This cover closes a driven wheel's hub and passes the gearbox's torque to it: 57 Nm rated, 114 Nm peak. Along the wheel's axis, measured from its middle plane, the hub's end face is at 42 mm, with an 80 mm bore. Two 5 mm dowels stand 3.5 mm out of that face on a 95 mm circle, at 41° and 185°, among five M4 threads at 72° steps from 5°. The gearbox's shaft has six splines (ISO 14, 6 × 21 × 25, but thinned by 0.3 mm on both diameters and 0.08 mm on the width) and ends at 36 mm. It mustn't carry wheel load, and its splines need grease in service. Fixed parts round it leave a 38 mm opening and reach out to 39 mm, and the gearbox's front is at 12 mm. Roller lugs surround the cover on a 107 mm circle. Dusty shop floors; 200 a year.

The splines set the material: they need steel, and C45 turns and slots well. The cover is one piece, a disc with a boss reaching in over the shaft.

The boss is 36 mm across, 1 mm clear of the opening round it, and stops at 14 mm, short of the gearbox. That gives 21 mm of splines. At 114 Nm the flanks see about 44 MPa if all six share, and twice that if only three do. A groove behind them, 3 mm wide and 27 mm across, lets the slotting tool run out. The floor is 2 mm beyond the shaft's end, and the bore keeps the splines' nominal sizes round the thinner shaft, so the shaft can float lengthwise and, within the 0.08 mm between the flanks, sideways.

The disc is 106 mm across and 6 mm thick. A 2 mm pilot, which ends 1 mm short of the fixed parts, centres it, two blind holes fit over the dowels, and five countersunk M4 screws only hold it on. An M6 threaded hole through the middle lets grease in and is closed by a countersunk screw.

The part in FreeCAD (millimetres):

```python
"""Hub cover. Carries the torque from the gearbox's splines to the drum's dowels. The centre screw shuts the hole that they are greased through."""

import math
import FreeCAD as App
import Part
from FreeCAD import Vector

LEAD_IN = 0.5
CLEARANCE = {3: 3.4, 4: 4.5, 5: 5.5, 6: 6.6, 8: 9, 10: 11}
SUNK_HEAD = 2.24  # ISO 10642 head, in thread diameters
SPIGOT_OUT = 42
COVER_D, COVER_T, COVER_CIRCLE, COVER_SCREWS, COVER_TURN = 106, 6, 95, 5, 5
COVER_PILOT_T, BOSS_D, BOSS_END, COVER_FLOOR, RELIEF_D, RELIEF_W = 2, 36, 14, 38, 27, 3
DOWEL_D = 5
DOWEL_OUT = 3.5
DOWEL_TURNS = (41, 185)
DRUM_SHOULDER_D = 80
SPLINES, SPLINE_ROOT_D, SPLINE_D, SPLINE_W = 6, 21, 25, 5


def polar(radius, angle):
    return radius * math.cos(math.radians(angle)), radius * math.sin(math.radians(angle))


def ring_of(circle, count, start=0):
    return [polar(circle / 2, start + 360 * k / count) for k in range(count)]


def broken(*points):
    """A turned contour of (diameter, z) by rising z; a third number chamfers that corner. Both ends meet a face."""
    out = []
    for k, (d, z, *edge) in enumerate(points):
        if not edge:
            out.append((d, z))
            continue
        for other in (k - 1, k + 1):
            d1, z1 = points[other][:2] if 0 <= other < len(points) else (d - 2 * edge[0], z)
            share = abs(edge[0]) / math.hypot((d1 - d) / 2, z1 - z)
            out.append((round(d + (d1 - d) * share, 3), round(z + (z1 - z) * share, 3)))
    return out


def half_section(outside, inside):
    points = [Vector(d / 2, 0, z) for d, z in [*outside, *reversed(inside)]]
    return Part.Face(Part.makePolygon(points + points[:1]))


def hole(d, depth, mouth=0):
    """A hole going down from z = 0, with a 90 degree mouth."""
    top = [(d, (d - mouth) / 2), (mouth, 0)] if mouth else [(d, 0)]
    section = half_section([(0, -depth), (d, -depth), *top], [(0, 0)])
    return section.revolve(Vector(0, 0, 0), Vector(0, 0, 1), 360)


def countersunk(d, depth):
    return hole(CLEARANCE[d], depth, SUNK_HEAD * d)


def under(x, y, z):
    return App.Placement(Vector(x, y, z), App.Rotation(Vector(1, 0, 0), 180))


COVER_HOLES, DOWEL_HOLES = ring_of(COVER_CIRCLE, COVER_SCREWS, COVER_TURN), [polar(COVER_CIRCLE / 2, turn) for turn in DOWEL_TURNS]
DOWEL_SLIP_D = DOWEL_D + 0.07
COVER_FACE, COVER_PILOT_D = SPIGOT_OUT + COVER_T, DRUM_SHOULDER_D - 0.03
COVER_OUTSIDE = broken((BOSS_D, BOSS_END, LEAD_IN), (BOSS_D, SPIGOT_OUT - COVER_PILOT_T), (COVER_PILOT_D, SPIGOT_OUT - COVER_PILOT_T, LEAD_IN), (COVER_PILOT_D, SPIGOT_OUT), (COVER_D, SPIGOT_OUT), (COVER_D, COVER_FACE, LEAD_IN))
COVER_INSIDE = broken((SPLINE_ROOT_D, BOSS_END, -LEAD_IN), (SPLINE_ROOT_D, COVER_FLOOR - RELIEF_W), (RELIEF_D, COVER_FLOOR - RELIEF_W), (RELIEF_D, COVER_FLOOR), (6, COVER_FLOOR), (6, COVER_FACE))

cover = half_section(COVER_OUTSIDE, COVER_INSIDE).revolve(Vector(0, 0, 0), Vector(0, 0, 1), 360)

spline = Part.makeBox(SPLINE_D / 2, SPLINE_W, COVER_FLOOR - RELIEF_W - BOSS_END, Vector(0, -SPLINE_W / 2, BOSS_END))
for k in range(SPLINES):
    cover = cover.cut(spline.rotated(Vector(0, 0, 0), Vector(0, 0, 1), 360 * k / SPLINES))

cover = cover.cut(hole(6, COVER_T, SUNK_HEAD * 6).translated(Vector(0, 0, COVER_FACE)))
for x, y in COVER_HOLES:
    cover = cover.cut(countersunk(4, COVER_T).translated(Vector(x, y, COVER_FACE)))
for x, y in DOWEL_HOLES:
    place = under(x, y, SPIGOT_OUT).toMatrix()
    cover = cover.cut(hole(DOWEL_SLIP_D, DOWEL_OUT + 0.5).transformed(place))
    cover = cover.cut(hole(DOWEL_D - 0.2, DOWEL_OUT + 1).transformed(place))

result = cover.removeSplitter()
Part.show(result)
```
